- Swinging half of a water cannon's ball joint: passes water from a hollow ball to the nozzle and turns 25 degrees each way.
- Datum: ball centre; z towards the nozzle, y along the turning axis.
- Ball: radius 46. Its neck leaves towards −z.
- Drive side: 16 mm shaft in a bush of 20 mm outside diameter, whose inner end is at y 47.5. The drive stands on a flat at y 58 with M5 screws at x/z ±25/−7 and ±9/27.
- Other side: pivot pin with M18 × 1.5 thread, seated on a flat at y −58.
- Nozzle: male 2 1/2 inch fire hose thread, 78 mm across, 7.5 per inch; end face at z 62.5.
- Pressure 10 bar, proof 16. At 10 bar each pivot carries 3 kN.
- Gritty water, outdoors. 40 a year.

Seat, seal and nozzle thread share one axis, so this is a turned piece, with flats milled and pivots bored afterwards. I use 6061, anodised against the water.

The cavity's radius is 46.3 mm. That keeps 0.3 mm around the ball, and the pivots carry the load instead of the seat. An 86 × 4 mm O-ring lies at z 15, on the nozzle's side of the pivots, so their bores stay dry. Its groove leaves 3.2 mm for the 4 mm cord, a squeeze of 20 %.

The mouth ends at z −16 and flares to 101 mm across, so the neck has room to swing.

On the drive side a flat 64 mm wide takes all four screws. The bush's bore ends on a shoulder, which sets its depth; 3 kN on 20 × 10.5 mm is 14 N/mm². The pin needs only a 26 mm boss. Elsewhere the body is milled back to a 56 mm radius, and to 48 mm nearer the thread.

CAD program (build123d, mm):

```python
"""Outlet socket."""

import math
from collections import namedtuple
from build123d import *

PIVOT_Z = 199
ELEVATION_RANGE = (15, 75)
INLET_ANGLE = sum(ELEVATION_RANGE) / 2
BALL_R = 46
BALL_GAP = 0.3
SOCKET_R, SOCKET_MOUTH, SOCKET_STEP, SOCKET_END, PAD, PAD_W, SEAL_Z = 56, -16, 22, 34, 58, 64, 15
PAD_HOLES = [(-25, -7), (25, -7), (-9, 27), (9, 27)]  # across and along the socket
SHAFT_D = 16
BUSH_D = 20
BUSH_AT = 47.5
PIPE_Z = 162
MITRE_AT = (PIVOT_Z - PIPE_Z) / math.sin(math.radians(INLET_ANGLE))
NH_THREAD = 78
PITCH = {3: 0.5, 4: 0.7, 5: 0.8, 6: 1, 8: 1.25, 10: 1.5, 12: 1.75}
FORE = (0, -1, 0)
AFT = (0, 1, 0)
Via = namedtuple("Via", "u v")  # a point that an arc passes through


def outline(points, plane=Plane.XY):
    """A face through corners (u, v); a third number rounds the corner, or chamfers it if negative."""
    run = []
    for k, p in enumerate(points):
        here = Vector(*p[:2])
        if len(p) == 2:
            run.append((here, isinstance(p, Via)))
            continue
        a, b = ((Vector(*q[:2]) - here).normalized() for q in (points[k - 1], points[(k + 1) % len(points)]))
        half = math.radians(a.get_angle(b)) / 2
        back = -p[2] if p[2] < 0 else p[2] / math.tan(half)
        crown = [(here + (a + b).normalized() * (p[2] / math.sin(half) - p[2]), True)] if p[2] > 0 else []
        run += [(here + a * back, False), *crown, (here + b * back, False)]
    edges = []
    for (a, on_arc), (b, via), (c, _) in zip(run, run[1:] + run[:1], run[2:] + run[:2]):
        if not on_arc and (b - a).length > 1e-6:
            edges.append(Edge.make_three_point_arc(a, b, c) if via else Edge.make_line(a, b))
    face = Face(Wire(edges))
    return plane * (face if face.normal_at().Z > 0 else -face)


def section(points):
    """Half the section of a turned piece, as (radius, height)."""
    return outline(points, Plane.XZ)


def at(point, way, x_dir=None):
    """A place on a face: z points out of the metal."""
    return Location(Plane(point, x_dir=x_dir, z_dir=way))


def cut(places, profile):
    tool = Solid.revolve(section(profile), 360, Axis.Z)
    add([place * tool for place in places], mode=Mode.SUBTRACT)


def drill(places, d, depth, above=1):
    cut(places, [(0, above), (d / 2, above), (d / 2, -depth), (0, -depth)])


def lead_in(places, d, size=0.6):
    cut(places, [(0, 1), (d / 2 + size + 1, 1), (d / 2, -size), (0, -size)])


def tap_blind(places, m, depth, pitch=None):
    """A thread, and the core hole that runs two pitches past it."""
    pitch = pitch or PITCH[m]
    core, floor = (m - pitch) / 2, -depth - 2 * pitch
    cut(places, [(0, 1), (m / 2, 1), (m / 2, -depth), (core, -depth), (core, floor), (0, floor - 0.6 * core)])


SIDES = (1, -1)
SOCKET_BLANK_R = math.ceil(math.hypot(PAD, PAD_W / 2))
CAVITY_R = BALL_R + BALL_GAP


def socket_room(end, bore_r):
    """From the tail to the mouth: bore, spherical seat, O-ring groove and flare."""
    def ball(z):
        return math.sqrt(CAVITY_R ** 2 - z ** 2), z

    throat, back, front = math.sqrt(CAVITY_R ** 2 - bore_r ** 2), SEAL_Z + 2.5, SEAL_Z - 2.5
    return [(bore_r, end), ball(throat), Via(*ball((throat + back) / 2)), ball(back), (46.7, back), (46.7, front), ball(front), Via(*ball(front / 2)), ball(0), (CAVITY_R, -5), (50.5, SOCKET_MOUTH)]


SOCKET_BODY = [(SOCKET_BLANK_R, SOCKET_MOUTH), (SOCKET_BLANK_R, SOCKET_END)]
OUTLET_SOCKET = [*SOCKET_BODY, (36.5, SOCKET_END), (36.5, SOCKET_END + 7), (NH_THREAD / 2, SOCKET_END + 7), (NH_THREAD / 2, 62.5, -2), *socket_room(62.5, 30)]
profile = OUTLET_SOCKET
boss_w = 26
mitre = False

with BuildPart() as part:
    revolve(section(profile), Axis.Z)
    for r, z0, z1 in ((SOCKET_R, SOCKET_MOUTH, SOCKET_STEP), (SOCKET_R - 8, SOCKET_STEP, SOCKET_END)):
        with BuildSketch(Plane.XY.offset(z0)) as keep:
            Circle(r)
            with Locations((0, PAD / 2)):
                Rectangle(PAD_W, PAD)
            if boss_w == PAD_W or z0 < 0:
                with Locations((0, -PAD / 2)):
                    Rectangle(boss_w, PAD)
            for side, radius in ((1, 7.5), (-1, 7.5 if boss_w == PAD_W else 4.2)):
                if corners := keep.vertices().filter_by(lambda v: abs(math.hypot(v.X, v.Y) - r) < 0.01 and side * v.Y > 1 and abs(abs(v.X) - (PAD_W if side > 0 else boss_w) / 2) < 0.01):
                    fillet(corners, radius)
            with BuildSketch(mode=Mode.PRIVATE) as blank:
                Circle(SOCKET_BLANK_R + 1)
            add(blank.sketch - keep.sketch_local, mode=Mode.REPLACE)
        extrude(amount=z1 - z0, mode=Mode.SUBTRACT)
    drill([at((0, PAD, 0), AFT)], SHAFT_D + 1, 16)
    drill([at((0, PAD, 0), AFT)], BUSH_D, PAD - BUSH_AT)  # the bush stops on this shoulder
    lead_in([at((0, PAD, 0), AFT)], BUSH_D)
    drill([at((0, -PAD, 0), FORE)], 18, 16)
    tap_blind([at((u, s * PAD, v), (0, s, 0)) for s in SIDES[:1 + (boss_w == PAD_W)] for u, v in PAD_HOLES], 5, 12.5)
    if mitre:
        split(bisect_by=Plane(Pos(0, 0, MITRE_AT) * Rot(0, INLET_ANGLE / 2, 0)), keep=Keep.BOTTOM)

result = part.part
```
